Staff who swap a server's power supply push this grip sideways with a thumb, with up to about 14 N, to unlock the module. It sits on a hardened steel blade 0.8 thick and 7.5 wide; from the blade's left front corner, taken as square though 1.5 x 45° is cut off it (x to the right, y backward, z from its middle plane, in mm) a 1.5 hole lies at x=4, y=2, and the blade starts to crank upward at y=4.3, to a slope of 50°. The front panel's face is at y=9.6 and must stay clear as the grip swings right by 7.3° about a point 46.6 behind the blade's tip and 3.3 to the left of its left edge. Air around it reaches 70 °C, flame-retardant material is required, and 100,000 are needed a year.

A grip pushed onto a smooth blade could work loose, so this one is moulded over it. The plastic flows through the 1.5 hole and keys itself there. PC-ABS of V0 grade meets the flame requirement and stands the 70 °C air.

The body is 10.4 wide, 10.1 long and 4.4 high, which puts 1.8 of plastic above and below the flat of the blade. Where the blade cranks upward, the plastic above it thins to about 0.4 at the back face, and the rounding of the edge takes nearly all of that. This leaves a feather edge that may mould short or chip; a body that ended 1 further forward would keep over 1 of plastic there. As drawn, the body ends 3.5 short of the panel, so it can swing freely. The left flank is straight for 5 and then slants toward the tip, and gives the thumb a face to push on.

Ahead of the blade the tip would be solid plastic, so a 3 x 2 pocket cores it from below, up to the middle plane. The sides draft 2° both ways from that plane, where the mould parts, and the outer edges are rounded by 0.4.

CAD program (FreeCAD, mm):

```python
"""Release tab. The blade's left front corner, on its middle plane, lies at (-33.5, -9.6, 35.8); y = 0 is the front panel's face."""

from math import degrees, radians, sin, tan
import FreeCAD as App
import Part
from FreeCAD import Vector

LATCH_T, LATCH_R = 0.8, 1.2
ARM_LEFT, ARM_RIGHT, ARM_Z, CRANK_Y, CRANK_ANGLE = -33.5, -26, 38.8, -2, 50
BLADE_Y, BLADE_KEY, BLADE_HOLE = -9.6, (-29.5, -7.6), 1.5  # the tab's plastic flows through the hole
TAB_LEFT, TAB_RIGHT, TAB_BACK, TAB_TIP, TAB_Z, TAB_H = -35.2, -24.8, -3.5, -13.6, 35.8, 4.4
DRAFT = 2


def drafted(corners, z, height):
    """A polygon with rounded corners (u, v, r), counterclockwise, extruded upwards with draft."""
    axis = Vector(0, 0, 1)
    up = Vector(0, 0, height)
    inset = height * tan(radians(DRAFT))
    points = [Vector(u, v, z) for u, v, r in corners]
    normals = [(b - a).cross(axis).normalize() for a, b in zip(points, points[1:] + points[:1])]

    faces, low, high = [], [], []
    for i, (u, v, r) in enumerate(corners):
        before, after = normals[i - 1], normals[i]
        middle = (before + after).normalize()
        centre = points[i] - middle * (r / middle.dot(after))
        low.append([centre + n * r for n in (before, middle, after)])
        high.append([centre + up + n * (r - inset) for n in (before, middle, after)])
        slant = Part.makeLine(low[i][0], high[i][0])
        faces.append(slant.revolve(centre, axis, degrees(before.getAngle(after))))

    for i in range(len(corners)):
        side = [low[i - 1][2], low[i][0], high[i][0], high[i - 1][2], low[i - 1][2]]
        faces.append(Part.Face(Part.makePolygon(side)))

    for arcs in (low, high):
        edges = []
        for i, arc in enumerate(arcs):
            edges.append(Part.makeLine(arcs[i - 1][2], arc[0]))
            edges.append(Part.Arc(*arc).toShape())
        faces.append(Part.Face(Part.Wire(edges)))

    return Part.makeSolid(Part.makeShell(faces))


def edge_at(shape, point):
    """The edge whose middle is nearest to the point."""
    return min(shape.Edges, key=lambda e: e.CenterOfMass.distanceToPoint(point))


def make_blade():
    """The end of the latch's arm, from its crank to the blade inside the tab."""
    t = LATCH_T / 2
    bend_y = CRANK_Y - (ARM_Z - TAB_Z) / tan(radians(CRANK_ANGLE))
    miter = t * tan(radians(CRANK_ANGLE / 2))
    half = t / sin(radians(CRANK_ANGLE))  # half the sloping strip, measured level
    middle = (ARM_LEFT + ARM_RIGHT) / 2

    section = [Vector(ARM_LEFT, y, z) for y, z in [
        (BLADE_Y, TAB_Z - t),
        (bend_y + miter, TAB_Z - t),
        (CRANK_Y + half, ARM_Z),
        (CRANK_Y - half, ARM_Z),
        (bend_y - miter, TAB_Z + t),
        (BLADE_Y, TAB_Z + t),
    ]]
    strip = Part.Face(Part.makePolygon(section + section[:1])).extrude(Vector(ARM_RIGHT - ARM_LEFT, 0, 0))
    strip = strip.makeFillet(LATCH_R + LATCH_T, [edge_at(strip, Vector(middle, bend_y + miter, TAB_Z - t))])
    strip = strip.makeFillet(LATCH_R, [edge_at(strip, Vector(middle, bend_y - miter, TAB_Z + t))])

    corners = [Vector(x, y, 0) for x, y in [
        (ARM_LEFT, 0),
        (ARM_LEFT, BLADE_Y + 1.5),
        (ARM_LEFT + 1.5, BLADE_Y),
        (ARM_RIGHT, BLADE_Y),
        (ARM_RIGHT, 0),
    ]]
    outline = Part.Face(Part.makePolygon(corners + corners[:1])).extrude(Vector(0, 0, ARM_Z))
    outline = outline.makeFillet(1, [edge_at(outline, c + Vector(0, 0, ARM_Z / 2)) for c in corners[1:4]])

    key = Part.makeCylinder(BLADE_HOLE / 2, ARM_Z, Vector(BLADE_KEY[0], BLADE_KEY[1], 0))
    return strip.common(outline).cut(key)


tab = drafted([
    (TAB_LEFT, TAB_BACK, 0.6),
    (TAB_LEFT, TAB_BACK - 5, 1),
    (TAB_RIGHT - 4, TAB_TIP, 1.5),
    (TAB_RIGHT, TAB_TIP, 1.5),
    (TAB_RIGHT, TAB_BACK, 0.6),
], TAB_Z, TAB_H / 2)
tab = tab.makeFillet(0.4, [e for e in tab.Edges if e.BoundBox.ZMin > TAB_Z + TAB_H / 2 - 0.01])
tab = tab.fuse(tab.mirror(Vector(0, 0, TAB_Z), Vector(0, 0, 1)))

# cored from below
flare = TAB_H / 2 * tan(radians(DRAFT))
core_x, core_y = TAB_RIGHT - 3.2, TAB_TIP + 2.6
core_u, core_v, core_r = 3 / 2 + flare, 2 / 2 + flare, 0.8 + flare
core = drafted([
    (core_x - core_u, core_y - core_v, core_r),
    (core_x + core_u, core_y - core_v, core_r),
    (core_x + core_u, core_y + core_v, core_r),
    (core_x - core_u, core_y + core_v, core_r),
], TAB_Z - TAB_H / 2, TAB_H / 2)

result = tab.cut(core).cut(make_blade())  # moulded over the blade
Part.show(result)
```
